- Outer face of the right V-tail panel on an unmanned aircraft. Both servos of the panel are reached through it.
- Datum: the hinge line of the moving surfaces, and the panel's root.
- The panel is 715 mm long. Its leading edge lies 227 mm ahead of the hinge line at the root and 123 at the tip.
- Half thickness: about 15 mm at the root and 10 at the tip at most, and 7 at the rear edge, which sits on a spar 8 mm ahead of the hinge line.
- The opposite skin meets it at the nose.
- Two servo hatches lie flush in it, with 4 mm corners. Lower: 167 to 87 ahead, 14 to 86 up. Upper: 98 to 28 ahead, 365 to 437 up.
- Air pressure up to 0.55 kPa; full sun; 5 a year.

This is a shallow, tapering shell without undercuts, so one formed sheet makes it. I form it in a hollow tool, because then the outside lies against the tool. The outside is what the air sees and what the hatches must match.

The sheet is white ABS with a layer of ASA on its outside, the side that lies against the tool. ABS forms and bonds easily, but bare it turns brittle in sunlight; ASA withstands that, and white stays cooler. The wall is 1.1 mm with both layers, and ribs, spar and the frames behind the hatches hold it in shape.

Full sun also warms the skin. From 20 to 50 °C it wants to grow by 715 × 0.00008 × 30 = 1.7 mm; the wooden spar hardly grows, so a skin bonded on cold ripples between the ribs. Both skins of the panel are therefore bonded on in a jig at 50 °C and stay in it, warm, until the epoxy has set, so that they are taut when cool. Their pull at 20 °C is about 0.0024 × 2200 = 5.3 MPa. At the corners of the openings it is about four times that, 21 MPa, and ABS bears about 40.

The model shows the skin at its size in that jig. At 20 °C it is formed and milled 0.24% smaller, which is 1.7 mm in its length. Without that, the upper opening would lie 437 × 0.0024 = 1 mm too far from the root, and the gap round its hatch is only 0.3 mm. I ask the designer of the opposite skin for the same sheet and the same 0.24%.

Both openings are milled after forming, since edges formed in place would be neither sharp nor true. Each is 0.3 mm larger than its hatch all round, with corners of 4.3 mm, so the hatch drops in freely. The upper opening ends nearly 20 mm ahead of the skin's rear edge, which leaves a continuous band to bond to the spar.

The model, in CadQuery:

```python
"""Tail outer skin right."""

import math
import cadquery as cq

SEAM = 0.09  # each skin stands back from a joint by half a glue line
BOND = 0.15  # a glue line; the gap round a hatch is twice as wide
TAIL_SURFACE = (7, 70)
TAIL = [(0, -227, 12.7), (715, -123, 7.7)]  # along the hinge, leading edge, camber
TAIL_SPAN, TAIL_BOX, TAIL_WALL = TAIL[1][0], -8, 1.1
TAIL_BAYS = {"Lower": (64, (-167, -87)), "Upper": (415, (-98, -28))}  # a servo's top, and its hatch's edges
TAIL_HATCH = (-50, 22)


def steps(a, b, count):
    return [a + (b - a) * k / (count - 1) for k in range(count)]


CHORDWISE = [(1 - math.cos(math.radians(a))) * 0.7 + 0.3 * (a / 90) ** 2 for a in steps(0, 90, 19)]


def foil_curve(x0, x1, camber, end, depth=0):
    """One side of an aerofoil's fixed part: from the leading edge at x0 to the height end at x1, depth under the skin."""
    def at(u):
        return cq.Vector(x0 + (x1 - x0) * u, 2.82 * camber * math.sqrt(u) * (1 - u) * (1 - u / 4) + end * u, 0)

    points = [(x0 + depth, 0)]
    for u in CHORDWISE[1:]:
        way = (at(u + 1e-5) - at(u - 1e-5)).normalized()
        p = at(u) + (cq.Vector(way.y, -way.x, 0) * depth if u < 0.999 else cq.Vector(0, -depth / way.x, 0))
        points.append((p.x, p.y))
    return points


def tail_side(z, depth=0):
    le, camber = [a + (b - a) * z / TAIL_SPAN for a, b in zip(TAIL[0][1:], TAIL[1][1:])]
    return [(x, max(y, SEAM)) for x, y in foil_curve(le, TAIL_BOX, camber, TAIL_SURFACE[0], depth)]


TAIL_STATIONS = (2 * SEAM, TAIL_SPAN - SEAM)


def tail_section(z, outer, inner):
    """The +Y side of a panel at z, between two depths under its skin."""
    outside, inside = tail_side(z, outer), tail_side(z, inner)[::-1]
    along = [float(k) for k in range(len(outside))]
    return (
        cq.Workplane("XY", origin=(0, 0, z))
        .spline(outside, parameters=along)
        .lineTo(*inside[0])
        .spline(inside, parameters=along)
        .close()
        .val()
    )


def tail_hatch(bay, margin=0, r=4):
    top, (x0, x1) = TAIL_BAYS[bay]
    z0, z1 = top + TAIL_HATCH[0], top + TAIL_HATCH[1]
    return (
        cq.Workplane("XZ")
        .center((x0 + x1) / 2, (z0 + z1) / 2)
        .rect(x1 - x0 + 2 * margin, z1 - z0 + 2 * margin)
        .extrude(30, both=True)
        .edges("|Y")
        .fillet(r + margin)
    )


def make_tail_outer_skin_right():
    """Its size is that at 50 °C, at which it is bonded on; at 20 °C it is made 0.24% smaller."""
    sections = [tail_section(z, 0, TAIL_WALL) for z in TAIL_STATIONS]
    skin = cq.Workplane(obj=cq.Solid.makeLoft(sections, True))
    for bay in TAIL_BAYS:
        skin = skin.cut(tail_hatch(bay, 2 * BOND))
    return skin


result = make_tail_outer_skin_right()
```
